Amidships, an underwater vehicle's round hull has an open bay on each side, through which its thrusters draw and blow water. A panel must close the middle of that opening against knocks and debris, yet let water through; 80 a year. It stands between two level decks, 126 apart, whose rims have a radius of 205 about the hull's upright axis. Each deck has two 3.4 mm holes at a radius of 198.5, 14 degrees to either side of straight outboard. The shells above and below begin at radii of 209 and 210. Fore and aft of the panel sit ducted thrusters. The inner face of each duct is 124 across, centred at mid height, 122 outboard and 123 from midships, and turned 20 degrees outward; its flow must stay free. Fresh and salt water, silt and sunlight.

Water has to pass both through this panel and round its ends, so the shape is curved, pierced and hollowed at once. Printing in PA12 gives all of that without a mould, which 80 a year would not repay. It is then smoothed and painted.

The wall is 2.5 thick at an outer radius of 208.3, just inside the line of the shells. Thirteen upright slots, 104 by 3.2, stand 2.5 degrees apart. That is a pitch of 9.1 mm, so bars about 5.9 wide remain between them. Four short slots sit in the corners.

The ends are hollowed. The panel spans 26 degrees to each side at the decks but only 18 at mid height, where the thrusters' flow is widest.

Flanges 3 thick turn inward along both decks. Behind the wall four bosses, 8 across and 9 deep, take thread-forming screws through the decks, clear of the slots.

The part in CadQuery (millimetres):

```python
"""Side panel."""

import math
import cadquery as cq

PILOT = {2.2: 1.7, 2.9: 2.3, 4.2: 3.3}  # for thread-forming screws
SIGNS = (1, -1)


def polar(radius, degrees):
    return radius * math.cos(math.radians(degrees)), radius * math.sin(math.radians(degrees))


BAY = 63  # half the height of the thruster bay
HULL_R = 214
PANEL_R, PANEL_HORN, PANEL_WAIST = 208.3, 26, 18  # outer radius; half angles at the decks and at mid height
PANEL_T, PANEL_FLANGE_R, PANEL_FLANGE_T, PANEL_BOSS = 2.5, 194, 3, 9
PANEL_SCREWS = [polar(198.5, s * 14) for s in SIGNS]
PANEL_SLOTS, PANEL_SLOT_PITCH, PANEL_SLOT = 13, 2.5, (104, 3.2)  # count; degrees; length, width
PANEL_SHORT_SLOT = (19.5, 47, 18)  # degrees, height, length

horn, waist, neck = polar(PANEL_R, PANEL_HORN)[1], polar(PANEL_R, PANEL_WAIST)[1], BAY - PANEL_BOSS
outline = (  # its ends are hollowed round the ducts' wash
    cq.Workplane("YZ")
    .moveTo(horn, -neck)
    .threePointArc((waist, 0), (horn, neck))
    .lineTo(horn, BAY)
    .lineTo(-horn, BAY)
    .lineTo(-horn, neck)
    .threePointArc((-waist, 0), (-horn, -neck))
    .lineTo(-horn, -BAY)
    .lineTo(horn, -BAY)
    .close()
    .extrude(HULL_R)
)
panel = (
    cq.Workplane("XY")
    .cylinder(2 * BAY, PANEL_R)
    .cut(cq.Workplane("XY").cylinder(2 * (BAY - PANEL_FLANGE_T), PANEL_R - PANEL_T))
    .cut(cq.Workplane("XY").cylinder(2 * BAY, PANEL_FLANGE_R))
    .intersect(outline)
)

long_slot = (
    cq.Workplane("YZ")
    .workplane(offset=PANEL_R)
    .slot2D(*PANEL_SLOT, angle=90)
    .extrude(2 * PANEL_T, both=True)
)
short_slots = (
    cq.Workplane("YZ")
    .workplane(offset=PANEL_R)
    .pushPoints([(0, s * PANEL_SHORT_SLOT[1]) for s in SIGNS])
    .slot2D(PANEL_SHORT_SLOT[2], PANEL_SLOT[1], angle=90)
    .extrude(2 * PANEL_T, both=True)
)
for k in range(PANEL_SLOTS):
    panel = panel.cut(long_slot.rotate((0, 0, 0), (0, 0, 1), (k - PANEL_SLOTS // 2) * PANEL_SLOT_PITCH))
for s in SIGNS:
    panel = panel.cut(short_slots.rotate((0, 0, 0), (0, 0, 1), s * PANEL_SHORT_SLOT[0]))

for s in SIGNS:
    screws = cq.Workplane("XY", origin=(0, 0, s * BAY)).pushPoints(PANEL_SCREWS)
    panel = panel.union(screws.circle(4).extrude(-s * PANEL_BOSS))
    panel = panel.cut(screws.circle(PILOT[2.9] / 2).extrude(-s * PANEL_BOSS, combine=False))

result = panel
```
